- Guides the carriage of a rip fence along the front of a saw table, and shows the width of cut.
- Datum: blade at x 0, right positive; table face at z 0; distances d forward from the table's front edge.
- The table's M6 threads lie at x -130 and 135, z -26.
- The carriage is 203 mm long and runs from x -343 to 162. It glides on a face at z -17, d 66.
- It squares itself on an upright face at d 45, with screws at z -25; its lip hangs behind that face, down to z -32 and back to d 37.
- It locks with a 16 x 9 mm pad on an upright face at d 101, z -34.5.
- The carriage's hairline, at d 79, lies 137 mm to the right of the fence's face. Widths run from 1 to 303 mm.
- Load: 200 N down at either end. Sawdust; 3,000 a year.

All three faces run the rail's full length, so I draw them into one 6063-T6 extrusion and saw off 549 mm. That leaves about 20 mm beyond the carriage at each end.

The section is a hollow beam, 56 x 45 mm with 3 mm walls and 3.5 mm at the bottom, joined to a 5 mm web that lies against the table. Between them stays a 40 mm trough. The carriage's lip hangs in it, and a spanner reaches the two bolts there.

The left end overhangs its bolt by 234 mm, and the 265 mm between the bolts bend with it. With 200 N on the end and roughly 240,000 mm⁴ for the whole section, it sinks by 200 x 234² x (234 + 265) / (3 x 70,000 x 240,000) = 0.11 mm. The load also stands 66 mm ahead of the table, which flexes the trough's floor and the web. If 100 mm of their length carries it, that adds roughly 0.3 mm, so I expect about 0.4 mm in all. The first rail should be loaded and measured.

The scale is cut straight into the top, so no tape can peel. With its zero at x 137, under the hairline when the fence's face would stand at the blade's middle, a strip would come out half a kerf narrower than the scale reads. I take the kerf as 1.1 mm, for a 0.65 mm blade with its teeth set out a little over 0.2 mm to each side, so the zero lies 0.55 mm further left, at x 136.45. That kerf is an estimate. Before the first scale is engraved, it must be measured in a cut with the saw's own blade and corrected in the program.

From the zero 340 marks run left, 1 mm apart, longer at fives and tens. Without figures a width could only be found by counting, so each ten has its own, in centimetres as on a ruler, 4 mm high on the bevel in front of its mark. The figures are made of straight strokes as wide and deep as the marks, so one cutter engraves both.

The part in FreeCAD (millimetres):

```python
"""Front rail.

x and z are the brief's. y runs rearward from the blade: the table's front edge lies at y -175, so d = -175 - y.
"""

import math

import FreeCAD as App
import Part
from FreeCAD import Vector

TABLE_SIZE = 356
TABLE_MID = (1.5, 3)
TABLE_FRONT = TABLE_MID[1] - TABLE_SIZE / 2
RAIL_ENDS, RAIL_NOSE, RAIL_HEEL, RAIL_TOP = (-364, 185), -276, -220, -17
RAIL_SCREW_XS, RAIL_SCREW_Z = (-130, 135), -26
FENCE_X = -87
FENCE_W = 40
CURSOR_AT = (70, -254)
RAIL_WEB = 5
RAIL_WALL = 3
RAIL_HOLE = 6.6
RAIL_SECTION = ((RAIL_NOSE, -39, 1), (RAIL_NOSE, -30, 1), (RAIL_NOSE + 8, RAIL_TOP - 3, 3), (RAIL_NOSE + 18, RAIL_TOP, 3), (RAIL_HEEL, RAIL_TOP, 3), (RAIL_HEEL, -56, 3), (-194, -56, 3),
                (TABLE_FRONT - RAIL_WEB, -46, 3), (TABLE_FRONT - RAIL_WEB, RAIL_TOP - 1, 1), (TABLE_FRONT, RAIL_TOP - 1, 1), (TABLE_FRONT, -49, 3), (-191, -62, 3), (RAIL_NOSE + 24, -62, 3),
                (RAIL_NOSE + 8, -53, 3))
RAIL_VOID = ((RAIL_NOSE + RAIL_WALL, -38, 3), (RAIL_NOSE + RAIL_WALL, -31, 3), (RAIL_NOSE + 10, RAIL_TOP - 5.5, 3), (RAIL_NOSE + 19, RAIL_TOP - RAIL_WALL, 3),
             (RAIL_HEEL - RAIL_WALL, RAIL_TOP - RAIL_WALL, 3), (RAIL_HEEL - RAIL_WALL, -58.5, 3), (RAIL_NOSE + 25, -58.5, 3), (RAIL_NOSE + 10, -50.5, 3))
KERF = 1.1  # estimated for a 0.65 blade with its set; to be measured in a cut
RIP_ZERO, RIP_SCALE, RIP_TICK_Y, RIP_TICK_DEPTH = CURSOR_AT[0] - FENCE_X - FENCE_W / 2 - KERF / 2, 340, RAIL_NOSE + 17, 0.15
RIP_TICKS = (12, 6, 6, 6, 6, 9, 6, 6, 6, 6)  # the lengths of one centimetre's ticks, which run in over the rail's bevel

# The scale's figures, 2 wide and 4 high; a stroke runs from (u, v) to (u, v), and level strokes stop short of the upright ones
FIGURE_FOOT, FIGURE_PITCH, FIGURE_GAP = 5, 3, 1  # the foot's place is measured up the bevel
TOP, MIDDLE, BOTTOM = (0.3, 4, 1.7, 4), (0.3, 2, 1.7, 2), (0.3, 0, 1.7, 0)
LEFT, STEM, RIGHT = (0, 0, 0, 4), (1, 0, 1, 4), (2, 0, 2, 4)
LEFT_HIGH, RIGHT_HIGH, LEFT_LOW, RIGHT_LOW = (0, 2, 0, 4), (2, 2, 2, 4), (0, 0, 0, 2), (2, 0, 2, 2)
FIGURES = ((TOP, BOTTOM, LEFT, RIGHT), (STEM,), (TOP, RIGHT_HIGH, MIDDLE, LEFT_LOW, BOTTOM), (TOP, MIDDLE, BOTTOM, RIGHT), (LEFT_HIGH, MIDDLE, RIGHT),
           (TOP, LEFT_HIGH, MIDDLE, RIGHT_LOW, BOTTOM), (TOP, MIDDLE, BOTTOM, LEFT, RIGHT_LOW), (TOP, RIGHT), (TOP, MIDDLE, BOTTOM, LEFT, RIGHT), (TOP, MIDDLE, BOTTOM, LEFT_HIGH, RIGHT))


def outline(x, corners):
    """A face across the x axis through corners (y, z, radius)."""
    points = [Vector(x, y, z) for y, z, radius in corners]
    arcs = []
    for i, (y, z, radius) in enumerate(corners):
        corner = points[i]
        back = (points[i - 1] - corner).normalize()
        ahead = (points[(i + 1) % len(points)] - corner).normalize()
        half = back.getAngle(ahead) / 2
        inward = (back + ahead).normalize()
        reach = radius / math.tan(half)
        arcs.append((corner + back * reach, corner + inward * (radius / math.sin(half) - radius), corner + ahead * reach))
    edges = []
    for i, (start, middle, end) in enumerate(arcs):
        edges.append(Part.LineSegment(arcs[i - 1][2], start).toShape())
        edges.append(Part.Arc(start, middle, end).toShape())
    return Part.Face(Part.Wire(edges))


def prism(corners, start, end):
    """Extrudes an outline along the x axis."""
    return outline(start, corners).extrude(Vector(end - start, 0, 0))


def tick(x, length):
    """A square bar on edge, sunk to half its height in the rail's top."""
    d = RIP_TICK_DEPTH
    points = [Vector(x + dx, RIP_TICK_Y, RAIL_TOP + dz) for dx, dz in ((-d, 0), (0, -d), (d, 0), (0, d), (-d, 0))]
    return Part.Face(Part.makePolygon(points)).extrude(Vector(0, length, 0))


def number_strokes(x, number):
    """Bars like the ticks', sunk in the rail's bevel, that write a number with its middle at x."""
    d, digits = RIP_TICK_DEPTH, str(number)
    low, high = [Vector(0, y, z) for y, z, radius in RAIL_SECTION[2:4]]
    up = (high - low).normalize()
    out = Vector(1, 0, 0).cross(up)
    left = x - (FIGURE_PITCH * len(digits) - FIGURE_GAP) / 2
    bars = []
    for k, digit in enumerate(digits):
        for u0, v0, u1, v1 in FIGURES[int(digit)]:
            start, end = [low + up * (FIGURE_FOOT + v) + Vector(left + FIGURE_PITCH * k + u, 0, 0) for u, v in ((u0, v0), (u1, v1))]
            side = (end - start).cross(out).normalize()
            points = [start + side * d, start - out * d, start - side * d, start + out * d, start + side * d]
            bars.append(Part.Face(Part.makePolygon(points)).extrude(end - start))
    return bars


rail = prism(RAIL_SECTION, *RAIL_ENDS).cut(prism(RAIL_VOID, *RAIL_ENDS))
for x in RAIL_SCREW_XS:
    rail = rail.cut(Part.makeCylinder(RAIL_HOLE / 2, RAIL_WEB, Vector(x, TABLE_FRONT - RAIL_WEB, RAIL_SCREW_Z), Vector(0, 1, 0)))
rail = rail.cut([tick(RIP_ZERO - width, RIP_TICKS[width % 10]) for width in range(RIP_SCALE)])  # rip width scale
rail = rail.cut([bar for width in range(0, RIP_SCALE, 10) for bar in number_strokes(RIP_ZERO - width, width // 10)])  # its figures, in centimetres

result = rail
Part.show(result)
```
